This part closes a robot vacuum's charging dock from below and holds its insides. Datum: the middle of the dock's back face, on the floor, x forward.

The dock's body is 111 mm wide and 117 mm long with 1.8 mm walls, its edge at z 1. Feet 1 mm thick go under your part. A cord groove bulges inward along the back wall, down to z 2.6. The body's apron slopes, its underside from z 9.2 at x 31 to 1.8 at x 118. The underside of a trough for the robot's caster fills the middle from x 70 forward, 34 mm wide at z 2.6 and narrower below.

- The dock's cap has bosses at (22, ±43), ending at z 60.3, for 2.6 x 8 mm screws from below.
- A circuit board lies at z 42, screwed from above at (31, ±24).
- Two contacts at (92, ±35) have feet at z 6.8, 5.5 to 8.3 mm either side in x. They may sink 3 mm. Their springs, 3.5 mm inside, push down with up to 1 N each.

The robot's caster stands in the trough. 100,000 a year.

One ABS moulding does it all: floor, posts and spring seats. The floor is 1.6 mm thick, from z 1 to the groove's bulge at 2.6, with a chamfered upper edge. It is cut out round the caster's trough.

Two hollow posts rise to the cap's bosses. A screw goes up inside each and bears under a 2 mm end, so one pair of screws clamps base, body and cap, and none shows from above. Two slimmer posts carry the board, with 8 mm of thread.

The springs push the floor down 70 mm ahead of the nearest screws. A rib 1.2 mm thick therefore runs from each tall post to x 97, beside the contacts, as high as the apron allows. The rib gets lower toward the front, and its weakest section is near x 75, where it is 2.8 mm high. There 1 N gives 17 N mm, about 11 MPa in the rib alone. The ribs and two short walls at x 50 also carry the apron.

A pin centres each spring, and low stops at z 3.8 end the contact's 3 mm.

The model, in build123d:

```python
"""Dock base."""

import math
from build123d import *

WALL = 2
DRAFT = 0.6
ROOT_R = WALL / 4
PILOT = {1.9: 1.5, 2.2: 1.75, 2.6: 2.05, 2.9: 2.3}  # cored holes for thread-forming screws
PLATE_Y = 35
DOCK_W = 111
DOCK_L = 117
TOWER_L = 45
CAP_Z = 72.3
DOCK_Z, DOCK_WALL, DOCK_BACK_R, DOCK_FRONT_R = 1, 1.8, 18, 12
SILL_Z = 11
RAMP_TIP = 3.6
APRON_X = (TOWER_L - 14, DOCK_L + 1)
CONTACT_X = 92
CONTACT_TRAVEL = 3
PAD_Z = 9
CONTACT = (11, 6)
CONTACT_T = 0.4
DOCK_BOARD_Z = 42
DOCK_BASE_Z = 2.6
DOCK_SCREWS, DOCK_BOARD_SCREWS = [(22, -43), (22, 43)], [(31, -24), (31, 24)]
DOCK_RIB, DOCK_RIB_END = 1.2, 97
SIDES = (-1, 1)


def rect(x0, x1, y0, y1, r=0):
    with BuildSketch(mode=Mode.PRIVATE) as s:
        with Locations(((x0 + x1) / 2, (y0 + y1) / 2)):
            Rectangle(abs(x1 - x0), abs(y1 - y0))
        if r:
            fillet(s.vertices(), r)
    return s.sketch


def centred(length, width, r=0, at=(0, 0)):
    return rect(at[0] - length / 2, at[0] + length / 2, at[1] - width / 2, at[1] + width / 2, r)


def disc(d, *centres, bore=0):
    with BuildSketch(mode=Mode.PRIVATE) as s:
        with Locations(*(centres or [(0, 0)])):
            Circle(d / 2)
            if bore:
                Circle(bore / 2, mode=Mode.SUBTRACT)
    return s.sketch


def poly(*points, r=0):
    turn = sum(a[0] * b[1] - b[0] * a[1] for a, b in zip(points, points[1:] + points[:1]))
    with BuildSketch(mode=Mode.PRIVATE) as s:
        Polygon(*(points if turn > 0 else points[::-1]), align=None)
        if r:
            fillet(s.vertices(), r)
    return s.sketch


def eased(outline, r, where=lambda v: True):
    with BuildSketch(mode=Mode.PRIVATE) as s:
        add(outline)
        fillet([v for v in s.vertices() if where(v)], r)
    return s.sketch


def prism(outline, z0, z1, taper=DRAFT, on=Plane.XY):
    """The outline at z0, extruded to z1; it narrows on the way by the draft angle."""
    solids = []
    for face in outline.faces():
        solid = Solid.extrude(face.moved(Location((0, 0, z0))), (0, 0, z1 - z0))
        if taper:
            walls = [f for f in solid.faces() if abs(f.normal_at().Z) < 0.1]
            solid = solid.draft(walls, Plane((0, 0, z0), z_dir=(0, 0, z1 - z0)), taper)
        solids.append(solid.moved(on.location))
    return solids[0] if len(solids) == 1 else Compound(solids)


def turned(*profile, start=0, sweep=360):
    """A profile of (radius, z) revolved about z."""
    return Solid.revolve(poly(*profile).face().moved(Plane.XZ.location), sweep, Axis.Z).moved(Rot(0, 0, start))


def pad(outline, z0, z1, taper=DRAFT, on=Plane.XY):
    add(prism(outline, z0, z1, taper, on).solids())


def pocket(outline, z0, z1, taper=DRAFT, on=Plane.XY):
    add(prism(outline, z0, z1, taper, on).solids(), mode=Mode.SUBTRACT)


def plate(outline, z0, z1, on=Plane.XY):
    pad(outline, z0, z1, 0, on)


def rounded(outline, z0, z1, r, taper=DRAFT):
    """A prism with its edges rounded, but for those at z0: the room of a pocket, or the wall round it."""
    bodies = prism(outline, z0, z1, taper).solids()
    return Compound([body.fillet(r, [e for e in body.edges() if abs(e.center().Z - z0) > 0.01]) for body in bodies])


def rooted(outline, z0, z1, r, crown=0):
    """A wall, rib or post with a fillet round its root at z0; crown rounds its other edges."""
    floor = prism(centred(400, 400), z0, z0 - math.copysign(1, z1 - z0), 0)
    whole = floor.fuse(*(rounded(outline, z0, z1, crown) if crown else prism(outline, z0, z1)).solids()).solid()
    root = [e for e in whole.edges() if abs(e.center().Z - z0) < 0.01 and e.length < 399]
    return Compound(whole.fillet(r, root).cut(floor).solids())


def cut(*solids):
    add([s for shape in solids for s in shape.solids()], mode=Mode.SUBTRACT)


def bores(d, places, z0, z1, lead=0.25, on=Plane.XY):
    """Pin holes from z0 to z1 with a lead-in at z0."""
    way = math.copysign(lead, z1 - z0)
    pin = turned((0, z0), (d / 2 + lead, z0), (d / 2, z0 + way), (d / 2, z1), (0, z1))
    cut(*[pin.moved(on.location * Location(at)) for at in places])


ACROSS = Plane.XZ  # sketch in x and z, extruded along -y


def dock_plan(length, inset=0.0):
    half = DOCK_W / 2 - inset
    plan = eased(rect(inset, length - inset, -half, half), DOCK_BACK_R - inset, lambda v: v.X < 20)
    return eased(plan, DOCK_FRONT_R - inset, lambda v: v.X > length - inset - 1)


DOCK_POSTS = [(DOCK_SCREWS, CAP_Z - 12, 10.4, 7.2, 2.9, 2), (DOCK_BOARD_SCREWS, DOCK_BOARD_Z, 7.6, 4.4, PILOT[2.6], 8)]

with BuildPart() as base:
    inside = dock_plan(DOCK_L, DOCK_WALL + 0.25)
    plate(inside & (rect(0, TOWER_L + 10, -60, 60) + rect(0, CONTACT_X + 10, -50, 50)) - rect(68, 120, -18.5, 18.5, 4), DOCK_Z, DOCK_BASE_Z)
    chamfer(base.faces().sort_by(Axis.Z)[-1].edges(), 0.3)  # clears the body's round corners
    (x0, x1), high, low = APRON_X, SILL_Z - DOCK_WALL - 0.1, RAMP_TIP - DOCK_WALL - 0.1
    under_apron = prism(poly((0, DOCK_Z), (x1, DOCK_Z), (x1, low), (x0, high), (0, high)), -60, 60, 0, ACROSS)
    for x, y in DOCK_SCREWS:  # ribs take the push of the contacts' springs back to the screws
        add(rooted(rect(x, DOCK_RIB_END, y - DOCK_RIB / 2, y + DOCK_RIB / 2), DOCK_BASE_Z, high, ROOT_R) & under_apron)
    for places, top, outside, core, hole, grip in DOCK_POSTS:
        pad(disc(outside, *places), DOCK_BASE_Z, top)
        pocket(disc(core, *places), DOCK_Z, top - grip)
        bores(hole, places, top, top - grip)
    for s in SIDES:
        at = (CONTACT_X, s * PLATE_Y)
        pad(disc(2.8, at), DOCK_BASE_Z, DOCK_BASE_Z + 5, 2)  # locates the contact's spring
        for x in SIDES:  # end the contact's travel
            plate(centred(1.5, 5, at=(CONTACT_X + x * (CONTACT[0] / 2 + 1.8), at[1])), DOCK_BASE_Z, PAD_Z - DOCK_WALL - CONTACT_T - CONTACT_TRAVEL)
        pad(centred(1.2, 14, at=(TOWER_L + 5, s * 18)), DOCK_BASE_Z, 7.5)  # carries the apron

result = base.part
```
